- Closes the gas end of a flowmeter's probe. It holds two sensor sheaths and the guard round them. Levels are measured down from the end of the probe's stem.
- Stem: stainless tube, 18 mm outside, with a socket 13 mm wide and 4.5 mm deep.
- Guard: M16 x 1 internal thread, 11 mm long. Its 19.5 mm rim lies at 7 mm. A 2 mm pin crosses it at 13 mm, along the flow.
- Sheaths: 3 mm in diameter, centres 7 mm apart across the flow, tips at 59.5 mm.
- Gland: it is slid on over this part, and its two O-rings stand 17.3 mm open. With the probe drawn out, the lower ring seals on the seam between stem and carrier.
- Load: in the 37.5 bar test, gas pushes the probe out with 954 N, and the guard alone may have to hold it.
- Dry air or nitrogen, -20 to 150 °C.
- 3,000 a year.

The gas end must seal at 37.5 bar, carry two sheaths and pass smoothly through a gland. I turn it from 316L, which welds well to the stem and sheaths.

- **Outside:** the 18 mm cylinder is flush with the stem, so the seam can be polished for the O-ring. A cone starts at 17 mm, less than the rings' 17.3 mm, and opens them without cutting.
- **Spigot:** 12.95 mm wide and 4 mm long, it centres the stem for welding.
- **Thread:** M16 x 1 with 7.3 mm of full thread. At 954 N its shear is 954 / (π x 15.35 x 7.3 / 2) = 5 MPa. A relief lets the guard screw home on the shoulder.
- **Sheath holes:** 3.05 mm wide and 21 mm long, they steady the sheaths, which stand out by 42.5 mm.
- **Pin hole:** it runs between the sheath holes and leaves almost 1 mm of metal on each side. The holes are timed to the thread, so the guard comes home facing the flow.

The model, in CadQuery:

```python
"""Carrier: z runs up from the guard's free end; the stem's end, from which levels are measured down, is at z = 69."""

import cadquery as cq

GUARD_M = 16
TIP_L = 69
STEM_D = 18
STEM_SOCKET = 13
GUARD_D = 19.5
GUARD_L = 62
GUARD_PIN_D = 2
GUARD_PIN_Z = 56
SHEATH_D = 3
SHEATH_Y = 3.5
CARRIER_Z0, CARRIER_Z1, STEM_SPIGOT = GUARD_L - 10, TIP_L + 4, STEM_SOCKET - 0.05
CARRIER_OUT = [(GUARD_M - 1.4, CARRIER_Z0), (GUARD_M, CARRIER_Z0 + 0.7), (GUARD_M, GUARD_L), (STEM_D - 1, GUARD_L), (STEM_D, GUARD_L + 1.5),
               (STEM_D, TIP_L), (STEM_SPIGOT, TIP_L), (STEM_SPIGOT, CARRIER_Z1 - 0.5), (STEM_SPIGOT - 1, CARRIER_Z1)]
CARRIER_RELIEF = (GUARD_M - 1.4, GUARD_L - 2, GUARD_L)


def turned(*steps):
    """Revolves (diameter, z) steps about z."""
    points = [(0, steps[0][1]), *[(d / 2, z) for d, z in steps], (0, steps[-1][1])]
    return cq.Workplane("XZ").polyline(points).close().revolve(360, (0, 0, 0), (0, 1, 0))


def groove(d, z0, z1):
    return cq.Workplane("XY", origin=(0, 0, z0)).circle(d / 2 + 5).circle(d / 2).extrude(z1 - z0)


def guard_pin_hole():
    return cq.Workplane("YZ").center(0, GUARD_PIN_Z).circle(GUARD_PIN_D / 2).extrude(GUARD_D, both=True)


sheath_holes = (
    cq.Workplane("XY", origin=(0, 0, CARRIER_Z0))
    .pushPoints([(0, -SHEATH_Y), (0, SHEATH_Y)])
    .circle((SHEATH_D + 0.05) / 2)
    .extrude(CARRIER_Z1 - CARRIER_Z0)
)

# flush with the stem: with the guard unscrewed, the gland slides off for new O-rings
carrier = (
    turned(*CARRIER_OUT)
    .cut(groove(*CARRIER_RELIEF))
    .cut(sheath_holes)
    .cut(guard_pin_hole())
)

result = carrier
```
